- Purpose: hold a drone's motor upright at the end of its arm. Datum: where the motor's axis crosses the tube's axis.
- Tube: 30 mm outside, ending 31 mm inboard. Fifty millimetres inboard it has two 2.7 mm holes, 3 and 87 degrees clockwise from the top, looking outboard.
- Motor: 98 mm across, on a 50 mm foot with four M4 threads on a 40 mm circle. The foot may sit 15 to 25 mm above the tube's axis. Air must reach it from below.
- Lean: three of the six motors lean 3 degrees about the tube one way and three the other.
- Lead: 7 mm, with a round 13 mm plug, from the tube up to the motor.
- Loads: 122 N of thrust and 4.5 N m of torque, reversed on every other arm.
- Outdoors, with constant vibration. 360 a year.

One part should serve both directions of lean. I give the socket two screw holes, 90 degrees apart. Using the top hole turns the mount 3 degrees one way; using the side hole turns it 3 degrees the other.

It is milled from 6061. The tube is bonded 33 mm deep in a 30.3 mm bore. A 3 mm end wall has a 14 mm hole, which lets the 13 mm plug through before a grommet goes in.

The motor's pad is 4 mm thick, 52 mm across and 18 mm above the tube's axis, just over the 35 mm socket. Two ribs carry it, 24.5 mm apart, and the space between them and a window in the pad let air and lead through. The thrust's lever at the end wall is only 28 mm: 3.4 N m, about 5 MPa in the ribs alone. Their lower edges slope up toward the tip, where the moment runs out.

The part in FreeCAD (millimetres):

```python
"""Motor mount. The motor's axis is z and the tube's is x. Two ribs carry the pad; between them it is open for air and leads."""

import math
import FreeCAD as App
import Part
from FreeCAD import Vector

MOTOR_PCD = 40
SOCKET_D = 35
SOCKET_BORE = 30.3
LEAD_IN = 0.5
TUBE_PIN = 2.5
MOUNT_MOUTH, MOUNT_STOP, MOUNT_NECK, MOUNT_DOWEL = 64, 31, 28, 50  # back from the motor's axis
LEAD_HOLE = 14
LEAD_Z = -3
PAD_D, PAD_Z, PAD_T, PAD_ARC, PAD_WINDOW, CHANNEL_W, CHANNEL_CORNER = 52, 18, 4, 110, (31, 22), 24.5, 4.5
MOUNT_RIB = [(-MOUNT_NECK, SOCKET_D / 2), (-10, 15), (20, 15)]
MOUNT_TAPER = [(-16, -5), (24, 10)]
X, Y, Z = Vector(1, 0, 0), Vector(0, 1, 0), Vector(0, 0, 1)


def polar(r, angle):
    return r * math.cos(math.radians(angle)), r * math.sin(math.radians(angle))


def prism(points, direction):
    return Part.Face(Part.makePolygon(points + points[:1])).extrude(direction)


def socket_bore(mouth_x, stop_x, d=SOCKET_BORE):
    """The seat of a 30 mm tube, along x, with a lead-in. Here it ends flat."""
    seat_x = mouth_x + LEAD_IN
    lead_in = Part.makeCone(d / 2 + LEAD_IN, d / 2, LEAD_IN, Vector(mouth_x, 0, 0), X)
    seat = Part.makeCylinder(d / 2, stop_x - seat_x, Vector(seat_x, 0, 0), X)
    return lead_in.fuse(seat)


(x0, z0), (x1, z1) = MOUNT_TAPER

# ribs
rib_h = PAD_Z - PAD_T - z0
outline = [(x, -y) for x, y in MOUNT_RIB] + MOUNT_RIB[::-1]
ribs = prism([Vector(x, y, z0) for x, y in outline], Z * rib_h)
channel = Part.makeBox(2 * MOUNT_NECK, CHANNEL_W, rib_h, Vector(-MOUNT_NECK, -CHANNEL_W / 2, z0))
corners = [e for e in channel.Edges if e.BoundBox.ZLength > rib_h / 2]
channel = channel.makeFillet(CHANNEL_CORNER, corners)
taper = prism([Vector(x, -PAD_D, z) for x, z in [(x0, z0), (x1, z0), (x1, z1)]], Y * (2 * PAD_D))
ribs = ribs.cut(channel).cut(taper)

# pad
pad_z = PAD_Z - PAD_T
rim_start = Vector(*polar(PAD_D / 2, -PAD_ARC), pad_z)
rim_end = Vector(*polar(PAD_D / 2, PAD_ARC), pad_z)
rim = Part.Arc(rim_start, Vector(PAD_D / 2, 0, pad_z), rim_end).toShape()
back = Part.makePolygon([
    rim_end,
    Vector(-MOUNT_NECK, SOCKET_D / 2, pad_z),
    Vector(-MOUNT_NECK, -SOCKET_D / 2, pad_z),
    rim_start,
])
pad = Part.Face(Part.Wire([rim] + back.Edges)).extrude(Z * PAD_T)

r = PAD_WINDOW[1] / 2
c = PAD_WINDOW[0] / 2 - r
window = Part.Wire([
    Part.LineSegment(Vector(-c, -r, pad_z), Vector(c, -r, pad_z)).toShape(),
    Part.Arc(Vector(c, -r, pad_z), Vector(c + r, 0, pad_z), Vector(c, r, pad_z)).toShape(),
    Part.LineSegment(Vector(c, r, pad_z), Vector(-c, r, pad_z)).toShape(),
    Part.Arc(Vector(-c, r, pad_z), Vector(-c - r, 0, pad_z), Vector(-c, -r, pad_z)).toShape(),
])
pad = pad.cut(Part.Face(window).extrude(Z * PAD_T))
for angle in (0, 90, 180, 270):  # motor foot: 4 x M4 on PCD 40
    pad = pad.cut(Part.makeCylinder(4.5 / 2, PAD_T, Vector(*polar(MOTOR_PCD / 2, angle), pad_z)))

# socket
socket = Part.makeCylinder(SOCKET_D / 2, MOUNT_MOUTH - MOUNT_NECK, Vector(-MOUNT_MOUTH, 0, 0), X)

mount = ribs.multiFuse([pad, socket]).removeSplitter()
mount = mount.cut(socket_bore(-MOUNT_MOUTH, -MOUNT_STOP))
mount = mount.cut(Part.makeCylinder(LEAD_HOLE / 2, 5, Vector(-MOUNT_NECK, 0, LEAD_Z), -X))
for direction in (Z, -Y):
    mount = mount.cut(Part.makeCylinder(TUBE_PIN / 2, SOCKET_D, Vector(-MOUNT_DOWEL, 0, 0), direction))

result = mount.removeSplitter()
Part.show(result)
```
